- Gives a lip seal its running surface on a robot joint's motor shaft, and spaces the gear's cam from the front bearing.
- Datum: the front face of the bearing's inner ring.
- Shaft: ground to 34.98 mm, 3,000 rpm.
- The cam's rear face stands at 22 mm and must run true.
- Seal: 40 × 47 × 4 mm, already in its housing when this part goes in from the front. Its lip runs 4.1 to 4.7 mm from the datum.
- A nut clamps cam, this part and bearing together with 2 kN. The cam's own thrust reaches 270 N.
- Grease lies on the cam's side, and the motor behind must stay dry.
- Yearly need: 800.

The lip rubs at π × 0.040 × 50 = 6.3 m/s, so the track has to be hard and smooth. I turn the sleeve from 42CrMo4, harden it, then grind bore, track and end faces. The ground faces hold the cam square.

The bore is 35.00 mm, a 0.02 mm sliding fit that needs no press near finished bearings. With a 40 mm track the wall is 2.5 mm.

The sleeve enters the seal rear end first. That end starts at 37 mm and rises to 40 mm in a 25° cone, 3.2 mm long, which spreads the lip without cutting it. The lip then rests 0.9 mm past the cone, on the full track. The narrow end still has about 80 mm² of face, so 2 kN presses it with 25 MPa. Small 0.3 mm chamfers clear the corners of the bore.

The part in OpenSCAD (millimetres):

```openscad
// Large seal sleeve. The bearing's front face, the datum, lies at z = -40; +z points toward the cam.

$fn = 96;

EDGE = 0.3;
OUTPUT_FACE = 2;
BEARING_W = 7;
SEAL_RAMP = 25;  // angle of the cones that lead into the lip seals (DIN 3760)
SLEEVE_WALL = 2.5;
CAM_HUB = 4;

gear_l = 44;
cam_w = 14;
wall_t = 5;
ramp = 3;  // how far under a seal's track its lead-in starts, on the diameter
journal = 35;

brim = OUTPUT_FACE - gear_l;
wall = brim - wall_t;
sleeve = journal + 2 * SLEEVE_WALL;
ramp_l = round(10 * ramp / 2 / tan(SEAL_RAMP)) / 10;
cam_rear = -cam_w - CAM_HUB;

// The shaft seal's hardened track, which no bearing is pressed over. It goes in cone first, and its front face is the cam's shoulder.
module seal_sleeve_profile() {
    bore = journal / 2;
    track = sleeve / 2;
    rear = wall + BEARING_W;
    front = cam_rear;
    polygon([
        [bore, front - EDGE],
        [bore + EDGE, front],
        [track - EDGE, front],
        [track, front - EDGE],
        [track, rear + ramp_l],
        [track - ramp / 2, rear],
        [bore + EDGE, rear],
        [bore, rear + EDGE]
    ]);
}

rotate_extrude() seal_sleeve_profile();
```
